A plastic guide block inside a gripper's head is pushed upward by up to 79 N. One removable part, put in from the front, has to hold it. Rental staff take it out with a plain screwdriver whenever needles are changed.

Distances are from the head's front surface:

- 0 to 2.5 mm: front wall, reamed 4 mm.
- 7.25 to 16.75 mm: guide block, 4 mm hole, with a well in its middle. A fork moves up and down there with 5 mm between its arms.
- 16.9 to 20 mm: a rib, reamed 3 mm.
- 20 to 24 mm: the rest of the rib and the back wall, tapped M2.5 right through.

Nothing may stand out at front or back. The block must not rattle, and the thread should carry none of the 79 N. Yearly need: 500.

To keep load off the thread, the part is a pin first and a screw second. A 3.97 mm shank, 16.9 mm long, fills the front wall and the block. A 2.97 mm pilot, 2.4 mm long, sits in the rib. Only behind that comes the M2.5 thread, which ends 0.3 mm inside the back surface.

With all 79 N at the middle of the 14.4 mm between wall and rib, the shank sees 284 N mm over 6.1 mm³, or 46 MPa. That is little for 303 steel, which also turns well and doesn't rust. The shank clears the fork's arms by 0.5 mm a side.

The shoulder between shank and pilot seats on the rib and sets the depth, so the front end lies flush. There is no head; a slot 0.7 mm wide and 0.8 mm deep takes the screwdriver. Pilot and thread are turned close to the collet, and the shank is ground to fit its reamed holes.

The part in build123d (millimetres):

```python
"""Slotted screw. A headless shoulder screw; its shoulder lies on z = 0."""

from build123d import *

EDGE_BREAK = 0.3
LEAD_IN = 0.3
BODY_W = 24
HEAD_W = BODY_W
SLOTTED_D, SLOTTED_HOLE_D = 3.97, 4
SLOTTED_SLOT_W = 0.7
SLOTTED_SLOT_DEPTH = 0.8
PILOT_D = 2.97
PILOT_L = 2.4
SLOTTED_THREAD, SLOTTED_TIP_L, SLOTTED_RELIEF_D, SLOTTED_RELIEF_W = 2.5, 6.8, 1.85, 0.9
RIB_Y = 4.9
SLOTTED_SHANK_L = HEAD_W / 2 + RIB_Y
HANGING = (Align.CENTER, Align.CENTER, Align.MAX)


def half_section(*points):
    """The half section of a round piece, from (diameter, z) corners."""
    with BuildSketch(Plane.XZ) as section:
        Polygon(*[(d / 2, z) for d, z in points], align=None)
    return section.sketch


edge, relief_end = EDGE_BREAK / 2, -PILOT_L - SLOTTED_RELIEF_W
with BuildPart() as screw:
    revolve(half_section(
        (0, -SLOTTED_TIP_L), (SLOTTED_THREAD - 2 * LEAD_IN, -SLOTTED_TIP_L), (SLOTTED_THREAD, LEAD_IN - SLOTTED_TIP_L),
        (SLOTTED_THREAD, relief_end), (SLOTTED_RELIEF_D, relief_end), (SLOTTED_RELIEF_D, -PILOT_L), (PILOT_D - 2 * LEAD_IN, -PILOT_L),
        (PILOT_D, LEAD_IN - PILOT_L), (PILOT_D, 0), (SLOTTED_D - 2 * edge, 0), (SLOTTED_D, edge), (SLOTTED_D, SLOTTED_SHANK_L),
        (0, SLOTTED_SHANK_L)), Axis.Z)
    chamfer(screw.faces().sort_by(Axis.Z)[-1].edges(), edge)
    with Locations((0, 0, SLOTTED_SHANK_L)):
        Box(SLOTTED_HOLE_D, SLOTTED_SLOT_W, SLOTTED_SLOT_DEPTH, align=HANGING, mode=Mode.SUBTRACT)

result = screw.part
```
